Two posts hold up the beam along which a loader's carriage runs. Heights are from the floor.

- Rear face: a bolting plate 170 wide is welded on, from 175 to 800.
- Side face: a pad 170 wide and 120 high is welded on, centred at 1,600. The beam is screwed to it.
- Above and just behind the post, a cable tray's underside lies at 1,678.
- A bundle of cables and an air tube, 30 across, must rise inside the front post. It enters from below and leaves over the top, to the rear, where a rubber trim clipped on the wall's edge keeps the cables from chafing.

The carriage pushes with up to 907 N along the beam, at a height of 1,620; assume one post takes it all. Add 1.5 kN downward and 280 N m sideways. The beam should move less than half a millimetre. 400 posts a year, coated after welding.

Stiffness above the bolting plate governs. From 800 to 1,620 the post is a cantilever 820 long.

Square tube 100 x 100 x 6 in S235 has a second moment of area of 317 cm⁴, so 907 N moves it 907 x 820³ / (3 x 210,000 x 3.17 million) = 0.25 mm at the beam. The 280 N m adds 0.14 mm sideways. Adding both moments without regard to direction, 1,024 N m over 63.3 cm³ gives about 16 MPa. A closed square section also resists twist and offers flat faces for the welded plates.

The bore is 88 square, so the cables pass with ample room. The tube is sawn 1,490 long, from 185 to 1,675: 10 above the bolting plate's lower edge, 15 over the beam pad and 3 under the tray. The ends are broken 0.3 by hand before coating.

The part in build123d (millimetres):

```python
"""Post tube, standing on z = 0: its lower end, 185 above the floor."""

from build123d import *

EDGE_BREAK = 0.3
TUBE, TUBE_WALL, TUBE_R = 100, 6, 10
POST_Z = 185
POST_TOP = 1675


def box_tube(w, h, wall, r):
    with BuildSketch() as section:
        RectangleRounded(w, h, r)
        RectangleRounded(w - 2 * wall, h - 2 * wall, r - wall, mode=Mode.SUBTRACT)
    return section.sketch


with BuildPart() as part:
    extrude(box_tube(TUBE, TUBE, TUBE_WALL, TUBE_R), POST_TOP - POST_Z)
    chamfer(part.faces().filter_by(Axis.Z).edges(), EDGE_BREAK)

result = part.part
```
